- Joins a small robot hand to its forearm. Datum: the end face, z = 0, and the wrist axis.
- Forearm: socket bore 34 mm, 7 mm deep, 36.6 mm outside; four radial M2.5 screws at 0, 90, 180 and 270°, z = 3 mm.
- Hand frame: a 31.97 mm round foot with four legs standing at z = 9 mm. The legs are tapped M2, 4 mm deep, on a 14 mm radius at 45° to the radial screws. A 2 mm dowel stands out 3 mm from a fifth leg, also at z = 9 mm, at x = 13.4 mm, y = 0.
- Light ring, 36.6 mm outside, rests at z = 10.2 mm.
- Round circuit board, 22.6 mm, at z = 9 mm, with M2 screws at x = ±8.85 mm. Its socket, 8.65 x 6.3 mm, hangs 6.4 mm down and must be reached from the forearm.
- Load: 150 N across the fingers, 115 mm from the end face.
- Nothing may stand out of the end face.
- Indoors; 1,000 a year.

Nearly every interface is round and on one axis, so I turn the flange from 6061 bar, mill the notches and screw holes, drill and tap the rest in a jig, and anodise it.

A 33.97 mm spigot 7 mm long ends at a 36.6 mm collar, flush with the forearm. A full 34 mm would have no play in the forearm's 34 mm bore and might not enter it. The 33.97 mm is measured after anodising, and gives the spigot the same 0.03 mm of play as the foot. At the other end, a recess of 32 mm, 1.2 mm deep, centres the frame's foot, and a slip hole for the dowel fixes its angle.

The legs stand at z = 9 mm, so the load makes 150 N x 106 mm = 15.9 N m there. The screw pairs are 19.8 mm apart, so each screw on the pulled side takes about 400 N, or 195 MPa in M2. That is fair for a steel cap screw. M2 x 10 screws leave 3.1 mm of thread in the legs. Their 2 mm heads lie in notches 2.1 mm deep that run out through the rim, so the end face stays clear.

The 14.4 mm bore passes the socket with 1.8 mm at its corners and leaves a ledge for the board. The radial threads are 4 mm deep and stop short of the board's.

CAD program (CadQuery, mm):

```python
"""Wrist flange."""

import math
import cadquery as cq

RUNNING = 0.03
LEAD_IN = 0.3
M2 = 2
M2_CLEAR = 2.2
SPIGOT_D = 34 - RUNNING  # in the forearm's 34 mm bore, measured after anodising
SPIGOT_H = 7
COLLAR_D = 36.6
FLANGE_H = 10.2
MOUNT_THREAD, MOUNT_PITCH, MOUNT_Z = 2.5, 0.45, 3  # four radial M2.5 for the forearm
FLANGE_SCREW_R, NOTCH_W, NOTCH_H = 14, 5, 2.1
FLANGE_SCREWS = [(FLANGE_SCREW_R * math.cos(math.radians(a)), FLANGE_SCREW_R * math.sin(math.radians(a))) for a in (45, 135, 225, 315)]
PILOT_D = 32
FLANGE_DOWEL = (13.4, 0)
FLANGE_DOWEL_D = 2
FLANGE_BORE = 14.4
LEDGE = 9
MOUNT_DEPTH = 4
WRIST_BOARD_HOLES = [(-8.85, 0), (8.85, 0)]
WRIST_BOARD_THREAD = 3.6


def polar(r, degrees):
    return r * math.cos(math.radians(degrees)), r * math.sin(math.radians(degrees))


def turned(*corners):
    """A profile (r, z) revolved about Z."""
    return cq.Workplane("XZ").polyline(corners).close().revolve(360, (0, 0, 0), (0, 1, 0))


def placed(tool, at, way):
    return cq.Workplane(obj=tool.val().moved(cq.Plane(origin=at, normal=way).location))


def tapped(at, way, depth, d=M2, pitch=0.4):
    """A blind thread, with the core hole and the drill's point beyond it."""
    core, end = (d - pitch) / 2, depth + 2 * pitch
    return placed(turned((0, 0), (d / 2, 0), (d / 2, depth), (core, depth), (core, end), (0, end + 0.6 * core)), at, way)


DOWEL_DEPTH = 3.4


def dowel_hole(d, way, depth):
    """A blind hole from the joint between frame and flange, with its lead-in and the drill's point."""
    return placed(turned((0, 0), (d / 2 + LEAD_IN, 0), (d / 2, LEAD_IN), (d / 2, depth), (0, depth + 0.3 * d)), (*FLANGE_DOWEL, LEDGE), (0, 0, way))


def flange_profile():
    return [(FLANGE_BORE / 2 + 0.4, 0), (SPIGOT_D / 2 - 0.4, 0), (SPIGOT_D / 2, 0.4), (SPIGOT_D / 2, SPIGOT_H), (COLLAR_D / 2, SPIGOT_H), (COLLAR_D / 2, FLANGE_H), (PILOT_D / 2 + LEAD_IN, FLANGE_H),
            (PILOT_D / 2, FLANGE_H - LEAD_IN), (PILOT_D / 2, LEDGE), (FLANGE_BORE / 2, LEDGE), (FLANGE_BORE / 2, 0.4)]


def make_flange():
    """Wrist flange: spigot and collar for the forearm, four radial threads, four notches for its own screws, and a recess for the wrist board and the frame's legs."""
    notches = (
        cq.Workplane("XY")
        .polarArray(FLANGE_SCREW_R + 3, 45, 360, 4)
        .slot2D(6 + NOTCH_W - 0.6, NOTCH_W - 0.6)
        .extrude(NOTCH_H)
    )
    screws = cq.Workplane("XY").pushPoints(FLANGE_SCREWS).circle(M2_CLEAR / 2).extrude(FLANGE_H)
    part = turned(*flange_profile()).cut(notches).cut(screws)
    for a in range(0, 360, 90):
        part = part.cut(tapped((*polar(SPIGOT_D / 2, a), MOUNT_Z), (*polar(-1, a), 0), MOUNT_DEPTH, MOUNT_THREAD, MOUNT_PITCH))
    for x, y in WRIST_BOARD_HOLES:
        part = part.cut(tapped((x, y, LEDGE), (0, 0, -1), WRIST_BOARD_THREAD))
    return part.cut(dowel_hole(FLANGE_DOWEL_D + RUNNING, -1, DOWEL_DEPTH))


result = make_flange()
```
